A robot's leg hangs from the two horns of its hip pitch servo, with one side plate on each horn. This is that plate. The datum is the servo's axis.

1. Horn: 32 mm across, with four M4 threads on a 24 mm circle and a centre thread that must stay accessible.
2. Main link: pivots 46 mm straight below the datum.
3. Front bar: pivots 34 mm ahead and 20 mm below.
4. Both pivots use flanged ball bearings, 6 × 13 × 3.5 mm, pressed in from the inner side. The flange is 1 mm thick.
5. Link and bar stay parallel and swing forward from 0 to 75 degrees.
6. Load: 32 N m at peak, shared by two plates, plus half of the robot's 206 N on each.
7. Twenty a year; all must match.

All the interfaces lie in one plane, so a flat plate is enough: 3 mm 6061-T6, laser-cut. The two bearing seats are then reamed to 12.99 mm for a press fit, because a laser edge is not round enough to hold a bearing.

The distance between link and bar is smallest at the ends of their swing, 34 mm. The peak torque therefore puts 32 / 0.034 / 2 = 470 N on each bearing.

The outline is three rounded lobes joined by straight lines. The lobe at the horn has 18 mm radius and covers the horn's 16 mm. The main pivot, which also takes body weight, has 5 mm of metal round its bearing, and the bar pivot has 3 mm. Across the bar's seat that leaves 18 mm², or 26 MPa.

Four M4 screws carry 16 N m at 12 mm radius, 333 N each. A 10 mm hole keeps the horn's centre thread open.

CAD program (FreeCAD, mm):

```python
"""Hip plate."""

import math
import FreeCAD as App
import Part
from FreeCAD import Vector

LARGE_CIRCLE = 24
B686_SEAT = 12.99  # seat: N7
CLEAR = {4: 4.5}  # ISO 273
STEP = 46
BAR_Y, BAR_RISE = -34, 26  # the parallelogram's short side
PLATE_T = 3
LOBE_R = 18
EAR_R = 9.5


def sin(degrees):
    return math.sin(math.radians(degrees))


def cos(degrees):
    return math.cos(math.radians(degrees))


def holes(points, d):
    return [Part.makeCylinder(d / 2, PLATE_T + 2, Vector(x, y, -1)) for x, y in points]


def closed(bends):
    """A face whose outline joins arcs (three points) by straight lines."""
    edges = []
    for this, following in zip(bends, bends[1:] + bends[:1]):
        edges.append(Part.Arc(*this).toShape())
        edges.append(Part.LineSegment(this[-1], following[0]).toShape())
    return Part.Face(Part.Wire(edges))


def lobes(circles):
    """The outline that runs anticlockwise round circles (x, y, r)."""
    normals, bends = [], []
    for (x0, y0, r0), (x1, y1, r1) in zip(circles, circles[1:] + circles[:1]):
        normals.append(math.degrees(math.atan2(y1 - y0, x1 - x0) - math.acos((r0 - r1) / math.hypot(x1 - x0, y1 - y0))))
    for k, (x, y, r) in enumerate(circles):
        first = normals[k - 1]
        turn = (normals[k] - first) % 360
        bends.append([Vector(x + r * cos(first + turn * f), y + r * sin(first + turn * f), 0) for f in (0, 0.5, 1)])
    return closed(bends)


def horn_holes(circle, x, y):
    return [(x + circle / 2 * cos(a), y + circle / 2 * sin(a)) for a in (45, 135, 225, 315)]


HIP_HORNS, HIP_EARS = [(0, 0)], [(BAR_Y, BAR_RISE - STEP), (0, -STEP)]
outline = [(*HIP_EARS[1], EAR_R + 2), (*HIP_HORNS[0], LOBE_R), (*HIP_EARS[0], EAR_R)]

part = lobes(outline).extrude(Vector(0, 0, PLATE_T))
cutters = holes(HIP_EARS, B686_SEAT)
for horn in HIP_HORNS:
    cutters += holes(horn_holes(LARGE_CIRCLE, *horn), CLEAR[4])
    cutters += holes([horn], 10)

result = part.cut(Part.makeCompound(cutters))
Part.show(result)
```
